A lifting column for a robot stands on this part, which also holds the lift's drive. Positions are from the centre of its top face. On top stands a 163 mm square aluminium tube with M8 threads at (±71, ±71) and two 8 mm dowels at (74, 48) and (−74, −48), which enter the tube by 10 mm. Four pillars of 36 mm diameter carry the part at (±100, ±100), each with an M12 screw. The lift screw's bearing unit lies on top: it has M8 screws at (±30, ±30) and a 63 mm pilot reaching 11 mm down, with a lock nut 38 mm across and 7 mm high below that. A gear motor hangs flat against the underside, with M8 threads at (±30, ±92). The column brings up to 1,400 N m of tilt and the same of twist, and the lift pushes with up to 7 kN. It is indoors and dry. 500 a year.

Everything here meets on two parallel faces, so a flat plate is enough. It is laser cut from S235, drilled and tapped, and zinc plated for the dry hall.

The thickness of 19.05 mm follows from the bearing: the 11 mm pilot and the 7 mm lock nut both disappear in it, and the motor's flange lies flat below. It is also ample for strength. The tilt puts 1,400 / 0.2 = 7 kN on each pair of pillars, 29 mm outside the tube's screws. That bends the plate with 203 N m, or about 15 MPa across the holes. The lift's push puts 3.5 kN on each pair, 70 mm outside the bearing unit's screws: 245 N m, or about 22 MPa across the middle hole. Even added together that is 37 MPa, and S235 of this thickness yields at 225 MPa.

The outline is 244 mm square, which just covers the pillars. The middle hole is 63.5 mm and leaves the pilot 0.25 mm all round.

The dowel holes go right through. They are reamed together with the tube's after the screws are tight, and the dowels go in from below. Each takes 1,400 / 0.176 = 7.9 kN if the screws' friction gives nothing.

CAD program (CadQuery, mm):

```python
"""Column sole. z = 0 is its underside; the top face is at z = 19.05."""

import cadquery as cq

CLEARANCE = {2.5: 2.9, 3: 3.4, 4: 4.5, 5: 5.5, 6: 6.6, 8: 9, 10: 11, 12: 13.5, 16: 17.5}
OUTER_PORT = 71
OUTER_DOWELS = ((74, 48), (-74, -48))
PILLAR_AT = 100
SOLE = 244
SOLE_T = 19.05
SUPPORT_PITCH = 60
SUPPORT_D = 63
GEARBOX_EARS = (30, 92)


def square(dx, dy=None):
    return [(sx * dx, sy * (dy or dx)) for sx, sy in ((1, 1), (-1, 1), (-1, -1), (1, -1))]


def dowel_passages(piece, spots):
    """Through an end plate, so that the reamer and then the dowel go in from outside once the plate is screwed on."""
    return piece.pushPoints(spots).hole(8)


def make_column_sole():
    sole = (
        cq.Workplane("XY")
        .box(SOLE, SOLE, SOLE_T, centered=(True, True, False))
        .edges("|Z")
        .fillet(20)
        .faces(">Z")
        .workplane(origin=(0, 0, 0))
        .tag("top")
        .hole(SUPPORT_D + 0.5)
    )
    sole = sole.workplaneFromTagged("top").pushPoints(square(PILLAR_AT)).hole(CLEARANCE[12])
    sole = (
        sole.workplaneFromTagged("top")
        .pushPoints(square(OUTER_PORT) + square(*GEARBOX_EARS))
        .hole(CLEARANCE[8])
    )
    sole = sole.workplaneFromTagged("top").pushPoints(square(SUPPORT_PITCH / 2)).hole(8)
    return dowel_passages(sole.workplaneFromTagged("top"), OUTER_DOWELS)


result = make_column_sole()
```
